The stainless tank of an outdoor 12 kV switch has to be earthed through a stranded wire of 25 to 50 mm², about 6.5 to 9 mm over its strands, which the fitter clamps on site with one spanner. The clamping point stands on the tank's flat roof, 4 mm thick, 95 mm to the right of its centre line and 90 mm behind the front rim; the wire arrives from the front, parallel to the roof, and a lifting hook begins 28 mm behind the point. An M8 x 25 bolt with a 4 mm lock nut presses on the wire from above; the joint must stay conductive in rain and from -40 to 50 °C, and 800 are needed a year.

A small block is enough: 18 mm wide and 32 mm high, cut from 12 mm plate. It is 304L, so it welds to the roof and can stay bare in the rain; paint in the hole would insulate the wire.

The wire's hole is 10 mm, which takes 9 mm of strands and leaves 4 mm of steel at each side. Its lower edge is 8 mm above the roof, clear of the weld.

The M8 thread comes straight down into this hole and is 14 mm long. With the lock nut on top, the bolt's head can go down to 36 mm above the roof. Its tip is then at 11 mm, only 3 mm above the hole's floor, so it grips the 6.5 mm wire as well as the thick one. The two upper corners are rounded by 2 mm.

The part in build123d (millimetres):

```python
"""Earth lug."""

from build123d import *

EARTH_W = 18
EARTH_H = 32
EARTH_T = 12
EARTH_HOLE_D = 10
EARTH_HOLE_H = 13


def mirrored(points):
    """The right half of an outline, completed by its left half."""
    return [*points, *[(-p[0], *p[1:]) for p in reversed(points) if p[0]]]


ON = (Align.CENTER, Align.CENTER, Align.MIN)
ALONG_Y = (-90, 0, 0)


def outline(corners, plane=Plane.XY):
    """A closed outline through corners (a, b) or (a, b, radius)."""
    with BuildSketch(plane) as sketch:
        with BuildLine():
            Polyline(*[c[:2] for c in corners], close=True)
        make_face()
        for a, b, radius in (c for c in corners if len(c) == 3):
            fillet(sketch.vertices().sort_by_distance((a, b, 0))[0], radius)
    return sketch.sketch


with BuildPart() as lug:
    extrude(outline(mirrored([(EARTH_W / 2, 0), (EARTH_W / 2, EARTH_H, 2)]), Plane.XZ), EARTH_T / 2, both=True)
    with Locations((0, 0, EARTH_HOLE_H)):
        Cylinder(EARTH_HOLE_D / 2, EARTH_T, rotation=ALONG_Y, mode=Mode.SUBTRACT)
        Cylinder(8 / 2, EARTH_H, align=ON, mode=Mode.SUBTRACT)  # M8

result = lug.part
```
